Low down on a parts washer cart, a tray carries cans of cleaner and ties the four legs together. Datum: centre of the tray's underside, x along the cart, z up.

- Carry 300 N of cans, and keep them in with a wall of at least 60 mm while the cart rolls.
- The legs are 22.2 mm square. Their inner faces are at x = ±343.9 and y = ±175.9, their outer faces at x = ±366.1 and y = ±198.1. The tray should use the full area between the outer faces.
- The legs come in from the two ends, lengthways.
- At each leg a separate corner piece, 66 mm high, wraps the leg's two inner faces and laps 20 mm along the inside of both neighbouring walls.
- Castors swivel below z = -4.
- Splashes of mildly alkaline cleaner, 5 to 40 °C.
- 4,000 are needed a year.

The tray is a flat floor with four upturned walls, 732 x 396 x 68 mm overall, with a square cut out of each corner for a leg. The legs fill these notches flush with the walls, so the floor reaches out to the legs' outer faces.

It is laser cut from 1.21 mm DC01, bent on the brake and powder coated after welding. With one large piece per cart, a blanking die of this size isn't worth its cost. The open corners let all four walls fold up without touching each other, and the corner pieces close them.

Each end wall stops 0.5 mm short of the legs on both sides, so that the legs slide in lengthways.

The long walls work as beams between the legs. With all 300 N at mid-length, 300 N x 710 mm / 4 = 53 N m. Two walls of 68 x 1.21 mm give 1,865 mm³, so the stress is 29 MPa even without the floor's help. How far the flat floor sags between the walls is still to be tested.

The part in OpenSCAD (millimetres):

```openscad
// Lower tray.

$fn = 96;

GA18 = 1.21;
TUBE = 22.225;
LEG_X = 355;
LEG_Y = 187;
INNER_X = LEG_X - TUBE / 2;
OUTER_X = LEG_X + TUBE / 2;
INNER_Y = LEG_Y - TUBE / 2;
OUTER_Y = LEG_Y + TUBE / 2;
TRAY_H = 68;
LEG_PLAY = 0.5;

// A rectangle standing on the origin with its two lower corners rounded.
module round_bottom(width, height, r) {
    hull() {
        for (side = [-1, 1])
            translate([side * (width / 2 - r), r])
                circle(r);
        translate([-width / 2, r])
            square([width, height - r]);
    }
}

// A U of these outside sizes with its back on the origin, run out evenly
// along y; the inside radius is one thickness.
module trough(width, height, t, length) {
    rotate([90, 0, 0])
        linear_extrude(length, center = true)
            difference() {
                round_bottom(width, height, 2 * t);
                translate([0, t])
                    round_bottom(width - 2 * t, height, t);
            }
}

union() {
    rotate([0, 0, 90])
        trough(2 * OUTER_Y, TRAY_H, GA18, 2 * INNER_X);
    trough(2 * OUTER_X, TRAY_H, GA18, 2 * (INNER_Y - LEG_PLAY));
}
```
